- Hides the leads in the arm of a small moving camera. It goes on when the leads are laid and the camera head is already in place.
- Datum: lower end of the channel, on its centreline, in the plane of the arm's face.
- Channel: 6.4 mm wide at the face, each side leaning in by 2°, 4.6 mm deep.
- Along both sides of its mouth runs a ledge, 7.4 mm wide overall and 1.0 mm deep. It ends level with the channel's lower end, with 1 mm corner radii there.
- The head's collar, Ø21 mm, turns 0.25 mm in front of the arm's face. Its centre lies 19.2 mm up from the datum, and it hides whatever is behind it.
- A flat ribbon lies 2.3 mm below the face, near the middle.
- No load beyond fingers; 200,000 a year.

With the head in place, a lid that ran on behind the collar would be hard to get in. This one stops where the collar begins: its upper end is cut to a 21 mm arc, so it is 8.65 mm long on the centreline and leaves no gap when seen square on. Pushed straight in, the lid would clear the collar by 0.05 mm at best, less than casting, paint and moulding will vary. So it must go in tilted, upper end first. The ledge runs on behind the collar, which gives the lid 1.0 + 0.25 = 1.25 mm of room there. Tilted by 7°, which brings its lower end out of the ledge, and tucked in by 0.3 mm, it takes up 1.1 mm of that; then the lower end drops in. A lid that comes out slightly long just stays tucked behind the collar, clear of it.

It is 1.0 mm thick, flush with the arm's face, because the collar passes only 0.25 mm in front. The width of 7.3 mm leaves 0.05 mm on each side of the ledge.

Two ribs, 0.6 mm wide and 0.8 mm high, drop into the channel just inside its walls. They centre the lid while its adhesive sets, and they stay at the sides, clear of the ribbon. Moulded in PC-ABS, the lid has its pin gate on one of these ribs, so the visible face has no gate mark. Sink marks set the ribs' width: at 0.6 mm they are 60% as thick as the wall behind that face, which is the usual limit, where ribs of 0.9 mm would be 90% as thick and likely to show through. That still leaves room for a 0.5 mm pin gate.

The model, in CadQuery:

```python
"""Channel cover. It lies along y, with its face on z = 0, and ends under the collar, so that it goes on after the leads are laid.

The origin is the lid's lower end, 0.05 above the channel's; z points into the arm."""

import cadquery as cq

CAST_R = 0.5
TILT_Z = 49.4
HUB_D = 21.0
CHANNEL_W, CHANNEL_L, CHANNEL_Z, CHANNEL_LID_W, CHANNEL_LID_T = 6.4, 13, 30.2, 7.4, 1.0

length = TILT_Z - CHANNEL_Z - 0.05
hub = cq.Workplane("XY").center(0, length).circle(HUB_D / 2).extrude(CHANNEL_LID_T)
# Ribs 60% as thick as the lid, against sink marks on its face
ribs = (
    cq.Workplane("XY", origin=(0, 0, CHANNEL_LID_T))
    .pushPoints([(s * (CHANNEL_W / 2 - 0.4), 4.5) for s in (-1, 1)])
    .box(0.6, 7, 0.8, centered=(True, True, False))
)
cover = (
    cq.Workplane("XY")
    .box(CHANNEL_LID_W - 0.1, CHANNEL_L, CHANNEL_LID_T, centered=(True, False, False))
    .edges("|Z")
    .fillet(2 * CAST_R)
    .cut(hub)
    .union(ribs)
)

result = cover
```
